Two folding blades are carried by this hub on top of a drone's motor, outdoors and wet, and 12,000 hubs are needed a year. The motor offers a flat seat with a 10 mm spigot 5 mm high and four M3 threads on a 22 mm circle. On each side, 22 mm from the shaft, a blade with a root of 9 mm radius swings up to 90° either way on an upright steel bush of 8 mm, with a 16 mm washer beneath it; an M5 screw from above, through a top plate, clamps the bush down on the hub. At 6,500 rpm each blade pulls outward with 2.4 kN, and the pair lifts with 115 N.

The outward pull of 2.4 kN governs, not the lift. The hub is cut from 15 mm 6061 plate: the outline is flat, and wrought alloy suits a part that is loaded at every start.

Two wings, 16 mm wide and 10 mm high, carry the pivots. Each has a seat 8 mm across and 2 mm deep for the bush, so the bush passes the pull into the hub directly and the M5 thread only clamps. Across the pivot about 104 mm² remain. If the hub took the whole pull without the top plate, that would be 23 MPa in direct tension. But the middle of the blade root lies 5 mm above the wing, about 10 mm over the middle of this section, and 2.4 kN on that lever adds about 160 MPa of bending. The sum of some 180 MPa is still under the 240 MPa at which 6061-T6 yields, but leaves little for a load that returns at every start. The top plate takes about half the pull at the bush's upper end and spares the wing most of the bending, so the propeller must never run without it.

Between the wings a block rises to the full 15 mm. Its sides stand 0.1 mm from the blade roots and stop a folding blade at about 90°. The four motor screws are sunk 9 mm into it, out of the blades' way. A 15 x 6 mm window crosses the block.

The spigot bore is reamed and the bush seats are bored in the same jig, which keeps both blades at equal distance from the shaft for balance.

The part in build123d (millimetres):

```python
"""Propeller hub."""

import math
from build123d import *

M3_CLEAR = 3.4
SHAFT_D = 10
PIVOT_X, HUB_SCREW_R = 22, 11
HUB_END_R, HUB_HALF, HUB_WING_H, HUB_H, HUB_SCREW_Z = 8, 14, 10, 15, 6
HUB_WINDOW, HUB_WINDOW_Z = (15, 6), 9.5
ROOT_R = 9
BUSH_SEAT_D = 8
BUSH_IN_HUB = 2
HUB_STOP_X = PIVOT_X - ROOT_R - 0.1
CUT = Mode.SUBTRACT


def polar(angle, along, across=0):
    c, s = math.cos(math.radians(angle)), math.sin(math.radians(angle))
    return along * c - across * s, along * s + across * c


def diagonals(radius):
    return [polar(45 + 90 * k, radius) for k in range(4)]


def block(low, high, mode=Mode.ADD):
    with Locations(low):
        Box(*(Vector(high) - Vector(low)), align=Align.MIN, mode=mode)


PIVOT_SPOTS = [(-PIVOT_X, 0), (PIVOT_X, 0)]


def hub_outline():
    with BuildSketch(mode=Mode.PRIVATE) as sketch:
        SlotCenterToCenter(2 * PIVOT_X, 2 * HUB_END_R)
        RectangleRounded(2 * HUB_STOP_X, 2 * HUB_HALF, 1.5)
        fillet([corner for corner in sketch.vertices() if abs(corner.X) < PIVOT_X - 1 and abs(corner.Y) < HUB_END_R + 1], 4.4)
    return sketch.sketch


with BuildPart() as part:
    extrude(hub_outline(), HUB_H)
    block((HUB_STOP_X, -20, HUB_WING_H), (40, 20, HUB_H), CUT)
    block((-40, -20, HUB_WING_H), (-HUB_STOP_X, 20, HUB_H), CUT)
    Hole(SHAFT_D / 2)
    with Locations(*[(x, y, HUB_WING_H) for x, y in PIVOT_SPOTS]):
        CounterBoreHole(5 / 2, BUSH_SEAT_D / 2, BUSH_IN_HUB)  # M5
    with Locations(*[(x, y, HUB_H) for x, y in diagonals(HUB_SCREW_R)]):
        CounterBoreHole(M3_CLEAR / 2, 6 / 2, HUB_H - HUB_SCREW_Z)
    with BuildSketch(Plane.XZ), Locations((0, HUB_WINDOW_Z)):
        SlotOverall(*HUB_WINDOW)
    extrude(amount=HUB_HALF, both=True, mode=CUT)

result = part.part
```
